Each wheel of a small toy car turns on its own pin, fixed in a plastic boss. There are four per car, so 400,000 a year, and cost matters.

Measure from the boss's end face. The hole narrows from 2.35 to 2.2 mm over the first 1.8 mm, is then 1.97 mm, and ends in a shoulder at 7.7 mm. The wheel's hub is 3.9 mm long with a 2.2 mm bore. It needs 0.4 mm of end play in all. Outside the hub the wheel has a recess 5.4 mm wide and 1.1 mm deep, and nothing sharp may stand out of it.

The wheel must survive a 90 N pull. When someone leans on the car, each wheel carries 28 N. Small hands will be damp, so it must not rust.

The length under the head follows from the stack: 7.7 + 3.9 + 0.4 = 12.0 mm. The pin is driven until its tip meets the shoulder, and the play is then right without a gauge.

The shank is 2.0 mm. The boss supports it firmly only from about 2 mm inside, so the load acts on a lever of up to 4.6 mm: 28 × 4.6 / 0.785 = 164 MPa, which drawn steel carries.

The head is 4.4 mm wide, twice the wheel's bore, and 0.8 mm high. It lies 0.1 mm inside the recess, and stands at most 0.1 mm proud when the wheel is pushed in. Its edge is bevelled, and so is the tip, which has to find the hole.

At 400,000 a year, cold heading from C10C wire wastes almost nothing, where turning would cut away most of a 4.4 mm bar. A 5 mm knurl rolled at the tip, up to 2.2 mm and drawn here as plain shank, grips the plastic. Nickel plating keeps off rust. The 90 N pull is to be tested.

The part in build123d (millimetres):

```python
"""Wheel pin."""

from functools import cache
from build123d import *

PIN_D = 2.0
WHEEL_PIN = (12.0, 4.4, 0.8)  # length, head diameter, head height


def pin_profile(length, head_d, head_h):
    """(radius, z) from the tip to the crown; the head bears on z = 0."""
    r, big = PIN_D / 2, head_d / 2
    return [(0, -length), (r - 0.2, -length), (r, 0.3 - length), (r, 0), (big, 0), (big, head_h - 0.25), (big - 0.25, head_h), (0, head_h)]


@cache
def make_wheel_pin():
    with BuildPart() as p:
        with BuildSketch(Plane.XZ):
            Polygon(*pin_profile(*WHEEL_PIN), align=None)
        revolve(axis=Axis.Z)
    return p.part


result = make_wheel_pin()
```
